At 210 bar, this gland closes the rod end of a hydraulic cylinder and guides its 11.96 mm rod. Depths are from the barrel's mouth, which is 38 mm outside: an M33 x 1 thread runs 7.5 mm deep, a 31 mm sealing bore from 9.5 to 23, and a 1.5 mm support washer lies at the bottom; the rod's eye comes within 9 mm of the mouth, with 4 mm of spanner flats on the rod in front of it. It houses a rod seal of 12 x 20 x 5 mm, a wiper of 12 x 18 x 3, and a 27 x 2 O-ring with a 1.4 mm back-up ring. The yearly need is 120.

Since the rod slides in it, I make the gland of phosphor bronze and let it be its own bearing: 16.8 mm of 12 mm bore between the two seals. The bores for rod and rod seal, the seat and the thread are turned in one chucking from the inner end, so the rod runs true to the barrel; the wiper's bore is turned from the other end.

The rod seal drops into the open inner end, where the support washer keeps it in; no blind groove has to be cut. The O-ring's groove is 4 mm wide and 1.6 deep, which squeezes the ring by a fifth and leaves room for the back-up ring on the air side.

Pressure pushes outward with 21 x 642 mm² = 13.5 kN. Over 4.7 mm of engaged thread, half of it metal, that is about 55 MPa in shear. The head is only 4 mm high, so it clears the rod's flats by 1 mm. Two 3 mm holes in its face take a pin spanner.

The part in build123d (millimetres):

```python
"""Hip gland. z = 0 is its inner end, and z rises to its head, which seats on the barrel's mouth at z = 21.4."""

import math
from collections import namedtuple
from functools import cache
from build123d import *

PLAY = 0.1
Ram = namedtuple("Ram", "d bore rod seat end rod_l")  # diameters of barrel, bore, rod and the gland's seat; where the bore ends; the rod between its studs
RAMS = {"hip": Ram(38, 28, 12, 31, 100, 109), "knee": Ram(30, 20, 10, 22, 102, 111)}
MOUTH_L = 23
MOUTH_THREAD = 7.5
SHIM_T = 1.5
GLAND_HEAD = 4
GLAND_GROOVE = (7, 4, 1.6)
SPANNER_HOLE = (3, 3)
CUP, WIPER = (8, 5), (6, 3)  # rod seal and wiper: how much wider than the rod, and how long
Z = Vector(0, 0, 1)
REAMER_SHORT = 0.5  # of a blind hole's depth
Bore = namedtuple("Bore", "at along d depth kind pitch thread sink blind")


def lathe_section(*points):
    """The half section (diameter, z) of a turned piece."""
    return Face(Wire.make_polygon([(d / 2, 0, z) for d, z in points]))


def drilled(at, along, d, depth, blind=False, sink=0):
    return Bore(Vector(at), Vector(along), d, depth, "drill", 0, 0, sink, blind)


def pilot(hole):
    """The drill that makes a hole, or that goes before its tap or reamer."""
    return round({"drill": hole.d, "tap": hole.d - hole.pitch + 0.01, "ream": hole.d - 0.2}[hole.kind], 1)


def cut_holes(holes):
    """Drills, taps and reams the piece that is being built; blind holes end in the drill's point."""
    for hole in holes:
        mouth = [(hole.sink, 0), (hole.d, (hole.sink - hole.d) / 2)] if hole.sink else [(hole.d, 0)]
        full = hole.depth if not hole.blind or hole.kind == "drill" else hole.thread or hole.depth - REAMER_SHORT
        foot = [(pilot(hole), full), (pilot(hole), hole.depth)] if full < hole.depth else []
        tip = hole.depth + hole.blind * pilot(hole) / 2 / math.tan(math.radians(59))
        plane = Plane(hole.at, z_dir=hole.along)
        revolve(plane.location * lathe_section((0, 0), *mouth, (hole.d, full), *foot, (0, tip)), Axis(hole.at, hole.along), mode=Mode.SUBTRACT)


GLAND_L = MOUTH_L - SHIM_T - PLAY  # from its inner end to its head
HIP_RAM, KNEE_RAM = RAMS.values()


def groove(rim, floor, start, width):
    return [(rim, start), (floor, start), (floor, start + width), (rim, start + width)]


GLAND_THREAD = (GLAND_L - MOUTH_THREAD + 0.8, GLAND_L - 2)  # where its thread starts and ends


def spanner_holes(ram):
    return [drilled((s * (ram.d + ram.rod + WIPER[0] - 1) / 4, 0, GLAND_L + GLAND_HEAD), -Z, SPANNER_HOLE[0], SPANNER_HOLE[1] - 1, blind=True) for s in (1, -1)]


def gland(ram):
    d, major, head, top, cup, wiper = ram.seat - 0.06, ram.seat + 2, ram.d - 1, GLAND_L + GLAND_HEAD, ram.rod + CUP[0], ram.rod + WIPER[0]
    (start, end), (ring_z, wide, deep) = GLAND_THREAD, GLAND_GROOVE
    with BuildPart() as nut:
        revolve(lathe_section(
            (cup + 0.6, 0), (d - 0.6, 0), (d, 0.3), *groove(d, ram.seat - 2 * deep, ring_z, wide), (d, start - 1), (major, start), *groove(major, major - 1.4, end, GLAND_L - end)[:3], (head, GLAND_L), (head, top - 0.5),
            (head - 1, top), (wiper + 0.6, top), (wiper, top - 0.3), (wiper, top - WIPER[1]), (ram.rod, top - WIPER[1]), (ram.rod, CUP[1] + 0.6), (cup, CUP[1] + 0.6), (cup, 0.3)), Axis.Z)
        cut_holes(spanner_holes(ram))
    return nut.part


@cache
def make_hip_gland():
    return gland(HIP_RAM)


result = make_hip_gland()
```
